Two scissor blades cut only while something pulls them together at their pivot. This part supplies that pull for the product's life, without adjustment.

- It works in a space 0.56 mm high, between the flat underside of a post's 9.2 mm head and a nylon washer, 12 mm across with a 6.5 mm hole.
- The post through it is 6.4 mm across and 5.6 mm over two flats, with a 0.2 mm radius under the head.
- Pull: about 100 N. It may fall by no more than 20 N if the space is 0.05 mm too high.
- It must turn with the post, so that the rubbing falls on the nylon.
- Its outer part shows round the head and should have a decorative, ribbed look.
- Damp hands, a little oil, no rust.
- 200,000 pieces a year.

A coil has no room in 0.56 mm, so I use a dished washer. It is 0.3 mm thick with a 0.45 mm dish, 0.75 mm high when free, and is squeezed by about 0.2 mm. With a dish 1.5 times the thickness the force curve is flat: I estimate 100 N as fitted and 85 N at 0.15 mm of squeeze, to be confirmed by test.

The outside is 11.6 mm, inside the nylon's edge. The 6.8 mm bore clears the radius under the head, and two flats 5.7 mm apart key it to the post. Thirty-six slanted ribs, 0.1 mm high, start outside the head so that it seats on plain metal.

Pressing the ribs would crack hard spring strip. The washer is therefore formed from annealed 420 stainless and hardened afterwards to about 48 HRC, held between cones to keep the dish.

CAD program (FreeCAD, mm):

```python
"""Spring washer. A dished washer that stands on its rim, with ribs pressed up where it shows round the dome, clear of the head.
It is formed soft and hardened after."""

import math
import FreeCAD as App
import Part
from FreeCAD import Vector

SPRING_D = 11.6
RIBS, RIB_R, RIB_H, RIB_SLANT, RIB_START_D = 36, 0.6, 0.1, 20, 9.7
SPRING_T, SPRING_DISH, SPRING_SEAT_D, SPRING_BORE, SPRING_AF = 0.3, 0.45, 7.2, 6.8, 5.7

Z = Vector(0, 0, 1)


def flatted(diameter, across, angle=0):
    """A circle with two flats, which face x, or the way that angle turns them to."""
    r, x = diameter / 2, across / 2
    y = math.sqrt(r**2 - x**2)
    a, b, c, d = Vector(x, -y, 0), Vector(x, y, 0), Vector(-x, y, 0), Vector(-x, -y, 0)
    wire = Part.Wire([
        Part.makeLine(a, b),
        Part.Arc(b, Vector(0, r, 0), c).toShape(),
        Part.makeLine(c, d),
        Part.Arc(d, Vector(0, -r, 0), a).toShape(),
    ])
    return Part.Face(wire).rotated(Vector(), Z, angle)


def ribbed_cone(lift, start_d):
    """All that lies under a face of the spring washer, with its slanted ribs from about that diameter out past the rim.
    lift is 0 for the underside, and the strip's thickness for the top."""
    flat, rim, run = SPRING_SEAT_D / 2, SPRING_D / 2, (SPRING_D - start_d) / 2
    way = Vector(1, -math.tan(math.radians(RIB_SLANT)), -SPRING_DISH / (rim - flat))
    start = Vector(rim, 0, lift + RIB_H - RIB_R) - way * run
    rib = Part.makeCylinder(RIB_R, (run + 0.5) * way.Length, start, way)
    ribs = [rib.rotated(Vector(), Z, i * 360 / RIBS) for i in range(RIBS)]
    profile = [(0, -rim), (SPRING_D, -rim), (SPRING_D, lift), (rim, lift), (flat, lift + SPRING_DISH), (0, lift + SPRING_DISH)]
    points = [Vector(x, 0, z) for x, z in profile]
    cone = Part.Face(Part.makePolygon(points + points[:1])).revolve(Vector(), Z, 360)
    return cone.multiFuse(ribs)


bore = flatted(SPRING_BORE, SPRING_AF, 90).extrude(Vector(0, 0, SPRING_D / 2))

result = (
    Part.makeCylinder(SPRING_D / 2, SPRING_D / 2)
    .cut(bore)
    .common(ribbed_cone(SPRING_T, RIB_START_D))
    .cut(ribbed_cone(0, RIB_START_D + SPRING_T))
)
Part.show(result)
```
